- Carries torque from a universal joint into the drum of a ratchet torque limiter, and closes the drum's end.
- All positions are from the joint's centre, x toward the drum.
- Two needle cups on y, 27 mm in diameter, outer faces at ±37.3, with circlip grooves 28.4 × 1.3 mm.
- The facing fork's ear tips reach x = 42 at the joint's greatest angle, 46°.
- Drum: case-hardened, of 16MnCr5, permanently joined. Its spigot is 93.9 mm across from x = 49.3 to 58; beyond that it is 101 mm outside to x = 61, then 100 mm.
- The limiter's hub starts at x = 50 and turns inside.
- Fresh grease is pumped into the drum, and old grease must get out.
- 460 N m in steady work at 15°, 725 N m at peak; the ears bend whatever joins them.
- 50,000 a year, outdoors.

The drum's material settles this one: 16MnCr5, forged, can be welded to the drum and case-hardened with it as one. The forging is parted round its plate, and the ears' inner faces lean 4° so that it leaves the die. The ears are ground after hardening, as the cups need a press fit.

The plate runs from x = 43, just past the facing ears, to 49. Ears pulling on a 6 mm plate make it flex, and a weld there would crack early. So a skirt 3.5 mm thick carries the joint 9 mm further, to x = 58. Its 94 mm bore centres the drum's spigot, which also backs the weld.

The ears leave the plate with a 3 mm radius and the skirt with 1.2 mm, to ease the stress in both corners. A 4 mm hole on the axis lets old grease out, so a grease gun builds up no pressure.

The part in FreeCAD (millimetres):

```python
"""Clutch yoke. Its plate is the floor of the drum, with a skirt that centres the drum and is welded to it."""

import math
import FreeCAD as App
import Part
from FreeCAD import Vector

CUP_D, SPAN = 27, 74.6
EAR_BORE = CUP_D - 0.03
CUP_CLIP = dict(t=1.2, groove=28.4, lug=4.7, b=2.9, hole=2, gap=5.5)  # DIN 472 27 x 1.2
CUP_SLOT = 1.3
DRAFT, STOCK, EDGE_R = 6, 1.5, 2.5
EAR_R = 20.5
EAR_GAP = 23
EAR_LEAN = 4
CROTCH_R = 14
FLARE_AT, FLARE, FLARE_R = 4, 25, 8  # the ears' tips open out, so that the cross can be swung in
DRUM_FACE = 43
SEAM = 58
BAND_R = 50.5
CLUTCH_BELL = [(-26, 36), (-13, 42.5), (52, 47.5)]
CLUTCH_SIDE = [(32, 22.5), (70, 34)]
DRUM_FLOOR = 49
SPIGOT_R = 47
PURGE_D = 4
EAR_ROOT_R, SKIRT_ROOT_R = 3, 1.2  # where ears and skirt leave the plate
FAR = 160  # beyond any forging

ORIGIN, X, Y, Z = Vector(0, 0, 0), Vector(1, 0, 0), Vector(0, 1, 0), Vector(0, 0, 1)


def tan(degrees):
    return math.tan(math.radians(degrees))


def tangent_arc(start, direction, end):
    """An arc that leaves its start in the given unit direction."""
    length = start.distanceToPoint(end)
    chord = (end - start).normalize()
    middle = start + (direction + chord) * (length / 2 / (1 + direction.dot(chord)))
    return Part.Arc(start, middle, end).toShape()


def outline(corners, grow=0):
    """A closed wire from (x, y) or (x, y, blend) corners. A counterclockwise one can be offset outwards."""
    points = [Vector(c[0], c[1], 0) for c in corners]
    bends = []
    for i, corner in enumerate(corners):
        before = (points[i] - points[i - 1]).normalize()
        after = (points[(i + 1) % len(points)] - points[i]).normalize()
        turn = before.cross(after).z
        tip = points[i] + (before - after) * (grow / turn)
        blend = corner[2] + math.copysign(grow, turn) if len(corner) == 3 else 0
        setback = blend * math.tan(before.getAngle(after) / 2)
        bends.append((tip - before * setback, before, tip + after * setback, blend))

    edges = []
    for i, (start, direction, end, blend) in enumerate(bends):
        edges.append(Part.makeLine(bends[i - 1][2], start))
        if blend:
            edges.append(tangent_arc(start, direction, end))
    return Part.Wire(edges)


def turned(corners):
    """A body of revolution from (x, radius) or (x, radius, blend) corners."""
    return Part.Face(outline(corners)).revolve(ORIGIN, X, 360)


def rod(start, end, radius):
    return Part.makeCylinder(radius, end - start, Vector(start, 0, 0), X)


def creases(body):
    """The edges at which two faces meet at a sharp angle."""
    faces = body.Faces
    sharp = []
    for edge in body.Edges:
        middle = midpoint(edge)
        n = [
            face.normalAt(*face.Surface.parameter(middle))
            for face in faces
            if any(edge.isSame(e) for e in face.Edges)
        ]
        if len(n) == 2 and math.degrees(n[0].getAngle(n[1])) > 20:
            sharp.append(edge)
    return sharp


def midpoint(edge):
    return edge.valueAt(edge.getParameterByLength(edge.Length / 2))


def ear_bores():
    groove = SPAN / 2 + CUP_CLIP["t"] - CUP_SLOT / 2
    bore = Part.makeCylinder(EAR_BORE / 2, FAR, Vector(0, -FAR / 2, 0), Y)
    slots = [
        Part.makeCylinder(CUP_CLIP["groove"] / 2, CUP_SLOT, Vector(0, y - CUP_SLOT / 2, 0), Y)
        for y in (groove, -groove)
    ]
    return bore.multiFuse(slots)


def fork(bell, side, crotch):
    """Two forged ears on a round body: its outline, its upper edge seen along the ears, and the depth of the gap."""
    body = turned([(bell[0][0], 0), bell[0], *[(x, r, 20) for x, r in bell[1:-1]], bell[-1], (bell[-1][0], 0)])

    end, waist, ear, tip = [Vector(x, -60, z) for x, z in (side[1], side[0], (-1, EAR_R), (-EAR_R, 0))]
    upper = [
        Part.makeLine(end, waist),
        Part.makeLine(waist, ear),
        tangent_arc(ear, (ear - waist).normalize(), tip),
    ]
    lower = [edge.mirror(ORIGIN, Z) for edge in reversed(upper)]
    back = Part.makeLine(Vector(end.x, end.y, -end.z), end)
    profile = Part.Face(Part.Wire([*upper, *lower, back])).extrude(Vector(0, 120, 0))
    bends = [edge for edge in profile.Edges if all(abs(v.X - waist.x) < 1e-6 for v in edge.Vertexes)]
    profile = profile.makeFillet(25, bends)

    face = [
        (x, EAR_GAP - x * tan(EAR_LEAN) + flare, *blend)
        for x, flare, *blend in (
            (-30, (30 - FLARE_AT) * tan(FLARE)),
            (-FLARE_AT, 0, FLARE_R),
            (crotch, 0, CROTCH_R),
        )
    ]
    corners = [(x, -y, *blend) for x, y, *blend in face] + face[::-1]
    wide = outline(corners, 45 * tan(DRAFT))
    wide.translate(Vector(0, 0, 45))
    gap = Part.makeLoft([outline(corners), wide], True, True)
    gap = gap.fuse(gap.mirror(ORIGIN, Z))

    body = body.common(profile).cut(gap)
    return body.makeFillet(EDGE_R, creases(body))


def clutch_yoke_forging():
    lip, floor = SEAM + STOCK, DRUM_FLOOR + STOCK
    skirt = [(lip, BAND_R + STOCK), (lip, SPIGOT_R - STOCK), (floor, SPIGOT_R - 2 * STOCK)]
    ears, waist = fork(CLUTCH_BELL, CLUTCH_SIDE, DRUM_FACE + 1), DRUM_FACE - 2 * EAR_ROOT_R
    rim = [(DRUM_FACE, 40), (DRUM_FACE + 3, BAND_R + 3), *skirt]
    plate = turned([(DRUM_FACE, 0), *[(x, r, 2) for x, r in rim], (floor, 0)])
    upper = Part.makeBox(2 * FAR, 2 * FAR, FAR, Vector(-FAR, -FAR, 0))

    half = ears.common(rod(waist, DRUM_FLOOR, BAND_R)).fuse(plate).common(upper)
    roots = [edge for edge in creases(half) if midpoint(edge).z > 1 and midpoint(edge).x > waist + 1]
    half = half.makeFillet(EAR_ROOT_R, roots)
    return half.fuse(half.mirror(ORIGIN, Z)).fuse(ears.common(rod(-FAR, waist, BAND_R)))


RECESS_LINE = [(SEAM, SPIGOT_R + 0.5), (SEAM - 0.5, SPIGOT_R), (DRUM_FLOOR, SPIGOT_R)]

result = (
    clutch_yoke_forging()
    .cut(turned([(DRUM_FLOOR, 0), (*RECESS_LINE[-1], SKIRT_ROOT_R), *RECESS_LINE[-2::-1], (SEAM, BAND_R), (DRUM_FACE, BAND_R), (DRUM_FACE, FAR), (FAR, FAR), (FAR, 0)]))
    .cut(rod(0, SEAM, PURGE_D / 2))
    .cut(ear_bores())
    .removeSplitter()
)
Part.show(result)
```
